Closes one end of a vehicle's ballast cylinder and holds it in the chassis. Take z = 0 at the cylinder's end face, positive into it.
- Cylinder: 96 outside, M88x2 thread 12 deep, then 85.8 bore to z = 13.5, narrowing to 84 at z = 15.5.
- Seal: one O-ring 78 x 3.5.
- A free piston stops against the cap at z = 23.
- An 8 mm chassis disc with a 34.2 hole lies behind, its near face at z = -4.
- A fitting screws in on the axis and stands behind the disc: at one end a hose elbow with M10 stud 20 long and its own O-ring, at the other a sensor with M10 stud 10 long, which is screwed in before the disc goes on, so that its body passes the disc's hole. Water must pass through at the one end, a sensor wire and the hull's air at the other.
- 10 bar over the 84 bore, sea water.
- 20 a year, one design for both ends.

Ten bar on 84 mm is 5.5 kN, and the thread takes it, so no rods are needed outside the cylinder. Full thread runs from z = 3 to 9.5. Counting half of that length as shear area gives 5,542 / (0.5 × π × 86 × 6.5) = 6.3 MPa, which HDPE bears for the hours of a dive, though I would not leave it loaded for months.

The O-ring groove starts at z = 15.7, just inside the true 84 bore, and squeezes the cord by 19%. Unsqueezed, the ring stands at 85.3 and so passes the 85.8 bore behind the thread.

A 4 mm flange stops on the cylinder's end. Behind it a 34 mm pilot, 8 long, centres the cylinder in the disc and ends flush with it, so the elbow's O-ring gets a flat face. One M10 hole right through on the axis serves either fitting, and the same turned piece fits both ends.

The part in CadQuery (millimetres):

```python
"""Chamber cap. It screws into the cylinder until z = 0 bears on its end; its pilot sits in the chassis disc."""

import cadquery as cq

SLIP = 0.05
EDGE = 0.5  # lead-in chamfer
GROOVE_DEPTH = 2.8
GROOVE_WIDTH = 4.8
DISC = 8
CHAMBER_BORE = 84
CHAMBER_D = 96
CHAMBER_FLANGE, CHAMBER_SPIGOT, CHAMBER_PILOT, CHAMBER_GROOVE = 4, 23, 34, 15.7  # the sensor's body passes the disc's hole for the pilot
CHAMBER_THREAD = 88
CHAMBER_RELIEF = 3
CHAMBER_ENTRY = 11


def groove(radius, z, depth=GROOVE_DEPTH, width=GROOVE_WIDTH):
    return cq.Workplane("XY", origin=(0, 0, z)).circle(radius + 1).circle(radius - depth).extrude(width)


r, pilot, back = CHAMBER_BORE / 2 - SLIP, CHAMBER_PILOT / 2, -CHAMBER_FLANGE - DISC
major, root = CHAMBER_THREAD / 2, CHAMBER_THREAD / 2 - 1.5
cap = (
    cq.Workplane("XZ")
    .polyline([(0, back), (pilot - EDGE, back), (pilot, back + EDGE), (pilot, -CHAMBER_FLANGE), (CHAMBER_D / 2, -CHAMBER_FLANGE), (CHAMBER_D / 2, 0),
               (root, 0), (root, CHAMBER_RELIEF), (major, CHAMBER_RELIEF), (major, CHAMBER_ENTRY - 1.5), (root, CHAMBER_ENTRY), (r, CHAMBER_ENTRY),
               (r, CHAMBER_SPIGOT - EDGE), (r - EDGE, CHAMBER_SPIGOT), (0, CHAMBER_SPIGOT)])
    .close()
    .revolve(360, (0, 0), (0, 1))
    .cut(groove(r, CHAMBER_GROOVE))
    .faces(">Z").workplane(origin=(0, 0, CHAMBER_SPIGOT))
    .hole(10)
)

result = cap
```
